A robot shakes drinks in this cup, tips them out and rinses it upside down. It must hold 0.25 l with at least as much free space above, be food-safe and have no corner that traps pulp. At its rim a collar is butt-welded on, 92 mm across outside with a 1 mm wall. Two 4 mm thick lugs are welded to its back, their upper faces 20.5 and 103 mm below the rim; their edges are cut to follow the wall. The holder's nearest corners, at rim height, are 46.8 mm from the cup's axis. The guests see it. Yearly need: 20.

Spinning suits a round, seamless cup at 20 a year: it needs one simple former. The material is 304 sheet, 1 mm thick to match the collar, so the weld runs between equal walls. It is polished for looks and for rinsing.

The cup tapers from 92 mm at the rim to 74 mm at the foot over a height of 120 mm. That holds about 0.6 l, so a full drink leaves more than half of it free. The taper also helps it off the former and lets it drain when turned over.

The foot's edge is rounded with 7 mm outside, which leaves 6 mm inside, so no pulp lodges there. At 120 mm the wall runs 13 mm below the lower lug, which keeps that weld off the rounded edge. The rim clears the holder's corners by 0.8 mm.

The model, in FreeCAD:

```python
"""Shaker cup, rim up; z = 0 is the underside of its foot, 120 mm below the rim."""

import math

import FreeCAD as App
import Part
from FreeCAD import Vector

CUP_HEIGHT = 120
CUP_FOOT_R = 37
CUP_RIM_R = 46
SHAKER_T = 1

outside = [Vector(0, 0, 0), Vector(CUP_FOOT_R, 0, 0), Vector(CUP_RIM_R, 0, CUP_HEIGHT)]
bend = 7

# angle of the side above the horizontal, and the centre of the bend
slope = math.atan2(CUP_HEIGHT, CUP_RIM_R - CUP_FOOT_R)
centre = Vector(CUP_FOOT_R - bend * math.tan(slope / 2), 0, bend)


def outward(angle):
    """Unit vector square to a wall that rises at the given angle."""
    return Vector(math.sin(angle), 0, -math.cos(angle))


def bend_points(radius):
    """Start, middle and end of the bend, from the foot to the side."""
    return [centre + outward(a) * radius for a in (0, slope / 2, slope)]


outer = bend_points(bend)
inner = bend_points(bend - SHAKER_T)
foot_inside = Vector(0, 0, SHAKER_T)
rim_inside = outside[2] - outward(slope) * SHAKER_T

wall = Part.Face(Part.Wire([
    Part.LineSegment(outside[0], outer[0]).toShape(),
    Part.Arc(*outer).toShape(),
    Part.LineSegment(outer[2], outside[2]).toShape(),
    Part.LineSegment(outside[2], rim_inside).toShape(),
    Part.LineSegment(rim_inside, inner[2]).toShape(),
    Part.Arc(*reversed(inner)).toShape(),
    Part.LineSegment(inner[0], foot_inside).toShape(),
    Part.LineSegment(foot_inside, outside[0]).toShape(),
]))
shell = wall.revolve(Vector(0, 0, 0), Vector(0, 0, 1), 360)

result = shell
Part.show(result)
```
